A servo motor turns a robot's swivel axis through one pair of spur gears and a cycloidal reducer behind them. Needed: the small gear on the motor's shaft, 60 a year.

- Datum: the motor's mounting face; the shaft points down.
- Shaft: 24 mm, ending 50 mm below the face, with a shoulder 3.5 mm below it. Its key is 8 mm wide, stands 3 mm proud and is 38 mm long.
- Mating gear: 85 teeth, module 2.5, 20 degrees, teeth thinned by 0.15 mm. It lies from 31 to 53 mm below the face, on an axis 130 mm away.
- The gear goes in with the motor, through a 58 mm hole.
- Nothing may reach lower than 59 mm.
- Torque: 35 N m continuous, 80 N m peak, reversing; up to 2300 rpm, in grease.
- It must not creep along the shaft.

Centre distance and module leave 2 x 130 / 2.5 - 85 = 19 teeth. Their tips measure 52.5 mm, so the gear passes the 58 mm hole.

The piece is 46 mm long and rests against the shaft's shoulder. Its teeth are 24 mm wide, at the lower end, and overlap the large gear by 18.5 mm. At peak torque the tooth force is 80 / 0.02375 = 3.4 kN, roughly 230 MPa at the tooth's root. That and the reversing load ask for hard teeth on a tough core: 16MnCr5, hobbed and case-hardened, with the bore ground afterwards.

Above the teeth a plain 40 mm hub carries an M6 set screw, a quarter turn from the keyway, against creep. The keyway runs right through, so it can be broached; its corners stay 4.8 mm inside the tooth roots. The teeth are thinned by 0.15 mm, like those they meet.

CAD program (build123d, mm):

```python
"""Pinion. Z = 0 is its lower end, 49.5 mm below the motor's face; Z points up to the motor."""

import math
from types import SimpleNamespace as Sizes
from build123d import *

MAIN_MOTOR = Sizes(frame=142, corner=93, body=255, cap=110, length=315, spigot=130, holes=82.5, m=10, flange=14,
                   shaft=24, shaft_l=50, rotor=76, sockets=(175, 285), seal=(30, 42, 7))
KEY_W = 8
KEY_PROUD = 3
MODULE = 2.5
PINION_TEETH = 19
PINION_W = 24
PINION_HUB = 40
PINION_L = 46
BACKLASH = 0.15
UP, DOWN = (Align.CENTER, Align.CENTER, Align.MIN), (Align.CENTER, Align.CENTER, Align.MAX)


def polar(r, angle):
    return r * math.cos(math.radians(angle)), r * math.sin(math.radians(angle))


def facing(origin, normal, x=None):
    """The place on a face with that outward normal."""
    return Plane(origin, x_dir=x or ((0, 1, 0) if abs(Vector(normal).X) > 0.9 else (1, 0, 0)), z_dir=normal).location


def bore(d, depth):
    Cylinder(d / 2, depth, align=DOWN, mode=Mode.SUBTRACT)


def turned(*corners, edge=0.5, mode=Mode.ADD):
    """Revolves (radius, z) corners, given anticlockwise, about Z; outer corners are chamfered."""
    points = []
    for before, here, after in zip([corners[-1], *corners], corners, [*corners[1:], corners[0]]):
        come, go = (Vector(here) - Vector(before)).normalized(), (Vector(after) - Vector(here)).normalized()
        sharp = edge and here[0] > 0 and come.cross(go).Z > 0.9
        points += [Vector(here) - come * edge, Vector(here) + go * edge] if sharp else [Vector(here)]
    with BuildSketch(Plane.XZ) as half:
        Polygon(*points, align=None)
    revolve(half.sketch, Axis.Z, mode=mode)


def involute_outline(teeth):
    """A 20 degree spur gear with a tooth on +X."""
    pitch = MODULE * teeth / 2
    base, tip, root = pitch * math.cos(math.radians(20)), pitch + MODULE, pitch - 1.25 * MODULE
    unrolled = lambda r: math.degrees(math.tan(math.acos(base / r)) - math.acos(base / r))
    half = lambda r: 90 / teeth - math.degrees(BACKLASH / 2 / pitch) + unrolled(pitch) - unrolled(max(r, base))
    low, edges = max(root, base), []
    for k in range(teeth):
        at = lambda r, side: Vector(polar(r, 360 * k / teeth + side * half(r)))
        for side in (-1, 1):
            edges.append(Edge.make_three_point_arc(at(low, side), at((low + tip) / 2, side), at(tip, side)))
            if root < low:
                edges.append(Edge.make_line(at(root, side), at(low, side)))
        edges.append(Edge.make_three_point_arc(at(tip, -1), at(tip, 0), at(tip, 1)))
        edges.append(Edge.make_three_point_arc(at(root, 1), Vector(polar(root, 360 * (k + 0.5) / teeth)), Vector(polar(root, 360 * (k + 1) / teeth - half(root)))))
    return Face(Wire(edges))


PINION_SCREW = facing((0, PINION_HUB / 2, PINION_L - 10), (0, 1, 0))

r = MAIN_MOTOR.shaft / 2
with BuildPart() as pinion:
    extrude(involute_outline(PINION_TEETH), PINION_W, dir=(0, 0, 1))
    Cylinder(PINION_HUB / 2, PINION_L, align=UP)
    turned((0, 0), (r, 0), (r, PINION_L - 0.5), (r + 0.5, PINION_L), (0, PINION_L), edge=0, mode=Mode.SUBTRACT)
    Box(r + KEY_PROUD + 0.3, KEY_W, PINION_L, align=(Align.MIN, Align.CENTER, Align.MIN), mode=Mode.SUBTRACT)
    with Locations(PINION_SCREW):
        bore(6, PINION_HUB / 2)

result = pinion.part
```
